In a toy disc launcher, foam discs 38 mm across and 5 mm thick drop from a magazine and slide forward along a track, and this part roofs the track so that only one disc leaves at a time. From a point on the track's floor (front −y), it rests on posts 6.5 mm high with 2.6 mm screws at (±24, −30) and (±26.5, 34), inside a round housing of about 60.7 mm radius; it holds the magazine's 43 mm spigot at (0, 25), 14 mm long with a 40.4 mm bore and a sprung barb on each flank, 6 mm wide, 0.7 mm proud and ending 3 mm above its foot. It also carries, shaft down at (32.5, 0), a motor with a 20.1 mm can, 15.1 mm over flats, 25 mm long with a 6.15 mm nose, which stalls at 1.5 mN m; 100,000 a year.

The underside lies 6.5 mm above the track's floor, 1.3 discs. The lowest disc passes freely. The next one starts at 5 mm, so 3.5 mm of its thickness stays behind the edge of the hole.

Magazine and motor must both sit true to the track, so one ABS moulding holds them, with a 1.6 mm plate. The hole under the magazine narrows from 40.7 mm to 40.4 mm, the bore's own size, and leaves no step for a disc to catch on.

A collar of 43.3 mm bore and 8 mm height takes the spigot. The barbs spring out into two windows in it, with 0.2 mm of play, so the magazine snaps in without screws.

The motor stands in a socket 12 mm deep. The flats stop it turning, and two hooks close over its tail. Windows for barbs and hooks are open from below, so the mould needs no slides.

The front edge is an arc of 59.3 mm radius, about 1.4 mm clear of the housing.

The model, in CadQuery:

```python
"""Track cover."""

import math
import cadquery as cq

THIN = 1.6  # inner mouldings
CLEAR_D = 2.9
PIN_DRAFT = 0.6
SLIDING = 0.3
MOTOR_D = 20.1
MOTOR_FLATS = 15.1
MOTOR_L = 25
MOTOR_NOSE = (6.15, 1.7)
SOCKET_H = 12
SOCKET_WALL = 1.7
HOOK_W, HOOK_T, HOOK_BARB, HOOK_PLAY = 5, 1.4, 0.6, 0.2
MAGAZINE_Y = 25
TUBE_D = 45
TUBE_BORE = 40.4
SPIGOT_D = 43
SPIGOT_H = 8  # the length of spigot inside the collar
BARB_H = 3
BARB_W = 6
NOSE_HALF = 22.5
COVER_NOSE_R = 59.3
TRACK_H = 6.5
TRACK_SCREWS = [(24, -30), (26.5, 34)]
ROLLER_X = 32.5


def slope(degrees):
    return math.tan(math.radians(degrees))


def symmetric(half):
    """The outline of which this is the half at +x."""
    return [*half, *((-x, z) for x, z in reversed(half) if x)]


def turned(profile):
    """A profile of (radius, height) points turned about the z axis."""
    return cq.Workplane("XZ").polyline(profile).close().revolve(360, (0, 0), (0, 1))


def wall(x, y, z, draft=PIN_DRAFT):
    """A rib between these pairs of coordinates that narrows from the first z to the second."""
    width, depth = abs(x[1] - x[0]), abs(y[1] - y[0])
    less = 2 * abs(z[1] - z[0]) * slope(draft)
    return (
        cq.Workplane("XY", origin=(sum(x) / 2, sum(y) / 2, z[0]))
        .rect(width, depth)
        .workplane(offset=z[1] - z[0])
        .rect(width - less, depth - less)
        .loft(ruled=True)
    )


TUBE_FOOT = TRACK_H + THIN


def motor_section(grow, z):
    radius, flat = MOTOR_D / 2 + grow, MOTOR_FLATS / 2 + grow
    y = math.sqrt(radius ** 2 - flat ** 2)
    return (
        cq.Workplane("XY", origin=(0, 0, z))
        .moveTo(flat, -y)
        .lineTo(flat, y)
        .threePointArc((0, radius), (-flat, y))
        .lineTo(-flat, -y)
        .threePointArc((0, -radius), (flat, -y))
        .close()
        .val()
    )


def snap_hooks(width, root, top):
    """Two hooks that stand on z = root, at either side of a part of that width, and catch over its top."""
    inner, barb, catch = width / 2 + 0.1, width / 2 - HOOK_BARB, top + HOOK_PLAY
    side = [
        (inner, root),
        (inner + HOOK_T, root),
        (inner + HOOK_T - 0.2, catch + 2),
        (inner, catch + 2),
        (barb, catch + 0.5),
        (barb, catch),
        (inner, catch),
    ]
    return (
        cq.Workplane("XZ")
        .polyline(side)
        .close()
        .extrude(HOOK_W / 2, both=True)
        .intersect(wall((0, width), (-HOOK_W / 2, HOOK_W / 2), (root, catch + 2)))
        .mirror("YZ", union=True)
    )


def hook_windows(width=MOTOR_FLATS, top=MOTOR_L):
    """Through the floor and up to the barbs, so that the hooks are moulded without slides."""
    x = width / 2 - 1
    window = wall((x - 1.1, x + 1.1), (-HOOK_W / 2, HOOK_W / 2), (top + HOOK_PLAY, -THIN), -0.55)
    return window.mirror("YZ", union=True)


def motor_socket():
    """The cradle of a 130 motor: its flats take the torque, and two hooks snap over its tail."""
    flare, play = SOCKET_H * slope(0.55), 0.05
    outside = cq.Solid.makeLoft(
        [motor_section(SOCKET_WALL + 0.1, 0), motor_section(SOCKET_WALL + 0.1 - flare, SOCKET_H)], True
    )
    inside = cq.Solid.makeLoft(
        [
            motor_section(play, 0),
            motor_section(flare + play, SOCKET_H - 0.5),
            motor_section(flare + 0.35, SOCKET_H),
        ],
        True,
    )
    return (
        cq.Workplane(obj=outside)
        .cut(cq.Workplane(obj=inside))
        .union(snap_hooks(MOTOR_FLATS, SOCKET_H - 1, MOTOR_L))
    )


def barb_windows():
    """Where the magazine's barbs catch under its collar."""
    catch = TUBE_FOOT + BARB_H + HOOK_PLAY
    ring = turned([
        (SPIGOT_D / 2 - 0.1, TRACK_H),
        (SPIGOT_D / 2 + 2.2, TRACK_H),
        (SPIGOT_D / 2 + 2.1, catch),
        (SPIGOT_D / 2, catch),
    ])
    half = BARB_W / 2 + 0.2
    return ring.intersect(wall((-TUBE_D, TUBE_D), (-half, half), (TRACK_H, TUBE_FOOT + SPIGOT_H)))


def make_track_cover():
    """Drawn in place, with the track's floor at z = 0; it carries the magazine's collar and the motor's socket."""
    (front_x, front_y), (back_x, back_y) = TRACK_SCREWS
    nose = [(NOSE_HALF, front_y - 9), (front_x + 4, front_y - 3), (front_x + 4, front_y + 3)]
    back = [(back_x, 18), (back_x + 4, back_y - 3), (back_x + 4, back_y + 3), (12, MAGAZINE_Y + 25)]
    outline = [
        *nose,
        (front_x + 4, -14),
        (ROLLER_X + 10.5, -14),
        (ROLLER_X + 10.5, 14),
        (back_x, 14),
        *symmetric(back),
        (-NOSE_HALF, 14),
        (-NOSE_HALF, -20),
        *((-x, y) for x, y in reversed(nose)),
    ]
    nose_y = -math.sqrt(COVER_NOSE_R ** 2 - NOSE_HALF ** 2)
    seat, top = SPIGOT_D / 2 + SLIDING / 2, TUBE_FOOT + SPIGOT_H

    plate = (
        cq.Workplane("XY", origin=(0, 0, TRACK_H))
        .polyline([(NOSE_HALF, nose_y), *outline, (-NOSE_HALF, nose_y)])
        .threePointArc((0, -COVER_NOSE_R), (NOSE_HALF, nose_y))
        .close()
        .extrude(THIN)
        .faces(">Z")
        .workplane(origin=(0, 0, 0))
        .pushPoints(symmetric(TRACK_SCREWS))
        .hole(CLEAR_D)
        .faces(">Z")
        .workplane(origin=(0, 0, 0))
        .pushPoints([(ROLLER_X, 0)])
        .hole(MOTOR_NOSE[0] + 0.15)
    )
    bore = turned([
        (0, TRACK_H),
        (TUBE_BORE / 2, TRACK_H),
        (TUBE_BORE / 2 + THIN * slope(5), TUBE_FOOT),
        (0, TUBE_FOOT),
    ])
    collar = turned([
        (seat, TUBE_FOOT),
        (seat + THIN, TUBE_FOOT),
        (seat + THIN - 0.15, top),
        (seat + 0.5, top),
        (seat + 0.1, top - 1),
    ])
    magazine, motor = (0, MAGAZINE_Y, 0), (ROLLER_X, 0, TUBE_FOOT)
    return (
        plate.cut(bore.translate(magazine))
        .union(collar.translate(magazine))
        .union(motor_socket().translate(motor))
        .cut(barb_windows().translate(magazine))
        .cut(hook_windows().translate(motor))
    )


result = make_track_cover()
```
